Design the seal round the chamber mouth of a benchtop centrifuge. It closes two joints: lid to deck, and deck to the bowl beneath. Heights are from the deck's top face.
- Deck: 1.5 mm painted steel with a 234 mm round opening.
- Bowl: 240 mm inside, hung under the deck. Its mouth is rounded, so its wall is straight only from 5.5 mm down.
- Lid: flat steel, 5.0 mm up when pressed shut and at most 5.2 mm when latched. It comes down on a hinge at the rear.
- Push on the shut lid: at most 20 N, since one hand shuts it and a small solenoid frees the lock under this load.
- Warm air must leave under the lid, only over the rear 120°.
- The 200 mm rotor is lifted out through the seal.
- Wiped with 70% ethanol; 5 to 40 °C.
- 1,500 a year.

One EPDM ring can do both joints: it grips the deck's edge, with a lip above and a skirt below. It is compression moulded, and soft enough to strip from its undercuts.

The groove is moulded 1.0 mm high for the 1.5 mm deck, so it grips. The skirt is 241 mm across for a 240 mm bowl. It reaches 11 mm down and so presses on 5.5 mm of straight wall.

The lip only bends, which takes less push than squeezing a solid bead. It leans outward, tapers from 4.2 to 2.4 mm in width and stands 6.2 mm high, so the lid bends it by 1.2 mm, and at least 1.0 mm once latched. In 55 Shore A I estimate 17 N, to be tested.

Over the rear 120° the lip is left off. There the 3 mm between ring and lid gives the air about 720 mm². The 229 mm bore passes the 200 mm rotor.

The model, in OpenSCAD:

```openscad
// Rim gasket. Grips the deck's edge, and its skirt seals on the bowl's wall.
// Its lip bends under the lid plate, and is left off at the rear to let the air out.

$fn = 360;

DECK = 271;
SKIN = 1.5;
LID_Z = 276;
MOUTH_R = 117;
BOWL_R = 120;
// the rubber is drawn so far into the sheet that it grips, and into the lid plate; degrees without a lip
GROOVE_NIP = 0.5;
LIP_NIP = 1.2;
AIR_GAP = 120;
LIP_ROOT = 4.2;  // slender, in 55 Shore A: the solenoid draws the hooks under the lip's load

gasket_inside = [
    [MOUTH_R - 2.5, 2],
    [MOUTH_R - 2.5, -SKIN - 2],
    [BOWL_R - 2, -6],
    [BOWL_R - 1, -11]
];

r = MOUTH_R;
lip = LID_Z - DECK + LIP_NIP;
groove = GROOVE_NIP - SKIN;
wall = BOWL_R + GROOVE_NIP;

module body() {
    rotate_extrude()
        polygon(concat(gasket_inside, [
            [wall, gasket_inside[3][1]],
            [wall, groove],
            [r, groove],
            [r, 0],
            [r + 6, 0],
            [r + 6, 2]
        ]));
}

module lip() {
    rotate([0, 0, 90 + AIR_GAP / 2])
        rotate_extrude(angle = 360 - AIR_GAP)
            polygon([
                [r - 2.5, 2],
                [r - 2.5 + LIP_ROOT / 2, 1],  // rooted in the body
                [r - 2.5 + LIP_ROOT, 2],
                [r + 8, lip],
                [r + 5.6, lip]
            ]);  // it leans far enough to slide, even dry
}

union() {
    body();
    lip();
}
```
